Background: in a swivel caster, the fork's crown rests on balls and turns about a fixed pin. This piece stops the crown from leaving the balls. Heights are from the crown's free face, away from the balls.

- Crown: flat, with a 15.5 mm hole, turning under this piece. Play between them is to be 0.3 mm.
- Pin: a 14 mm shank ends in a shoulder 1.3 mm above the crown, and a 12 mm tail goes on from there. The tail is riveted over this piece to a head 19 mm across.
- A brake spring lies on the crown from 16.5 mm off the axis.
- Worst steady load: 620 N on one side, when someone stamps on the brake pedal of an empty trolley. It slides in grease under smaller loads.
- 100,000 needed yearly, for indoor use on mopped floors.

The crown tips when it lifts, so it should be caught as far out as possible. A washer 31 mm across leaves 1 mm to the brake spring. I dish it by 1.0 mm, so that its middle rests on the pin's shoulder at 1.3 mm while its rim lies 0.3 mm over the crown. Only the outer 1.9 mm of the rim is flat against the crown, well away from the edge of the 15.5 mm hole.

It is blanked, dished and pierced from 3.04 mm sheet. The bends have 3 mm inside radii, about one thickness. The 12.2 mm hole passes the tail and leaves a ledge 0.9 mm wide on the shoulder.

Since the rim slides on the crown, I use 16MnCr5 and case-harden it, then zinc plate it against the damp. Plating drives hydrogen into the hard case, which could then crack under the rivet's grip and the pedal load. So it must be baked at 190 °C for at least 8 hours, begun within 4 hours of plating and before any passivating.

CAD program (CadQuery, mm):

```python
"""Retainer. Z = 0 is the underside of its rim, 0.3 mm above the crown's free face; +Z points away from the balls."""

import math
import cadquery as cq

pin_set_d = 19
pin_tail_d = 12
retainer_d, retainer_t, retainer_hole_d, retainer_dish, retainer_r = 31, 3.04, pin_tail_d + 0.2, 1, 3  # 11 gauge sheet


def joggle(height, r1, r2, t):
    """Angle and run of two opposite bends that step a sheet by height."""
    angle = math.acos(1 - height / (r1 + r2 + t))
    return angle, (r1 + r2 + t) * math.sin(angle)


def retainer_section(inner, outer):
    """Dished, so that only its rim bears on the crown."""
    slope, run = joggle(retainer_dish, retainer_r, retainer_r, retainer_t)
    bend = pin_set_d / 2
    top = retainer_dish + retainer_t
    outer_r = retainer_r + retainer_t
    rise = 1 - math.cos(slope)
    return (
        cq.Workplane("XZ")
        .moveTo(inner, retainer_dish)
        .lineTo(bend, retainer_dish)
        .tangentArcPoint((bend + retainer_r * math.sin(slope), retainer_dish - retainer_r * rise), relative=False)
        .tangentArcPoint((bend + run, 0), relative=False)
        .lineTo(outer, 0)
        .lineTo(outer, retainer_t)
        .lineTo(bend + run, retainer_t)
        .tangentArcPoint((bend + outer_r * math.sin(slope), top - outer_r * rise), relative=False)
        .tangentArcPoint((bend, top), relative=False)
        .lineTo(inner, top)
        .close()
    )


retainer = retainer_section(retainer_hole_d / 2, retainer_d / 2).revolve(360, (0, 0, 0), (0, 1, 0))

result = retainer
```
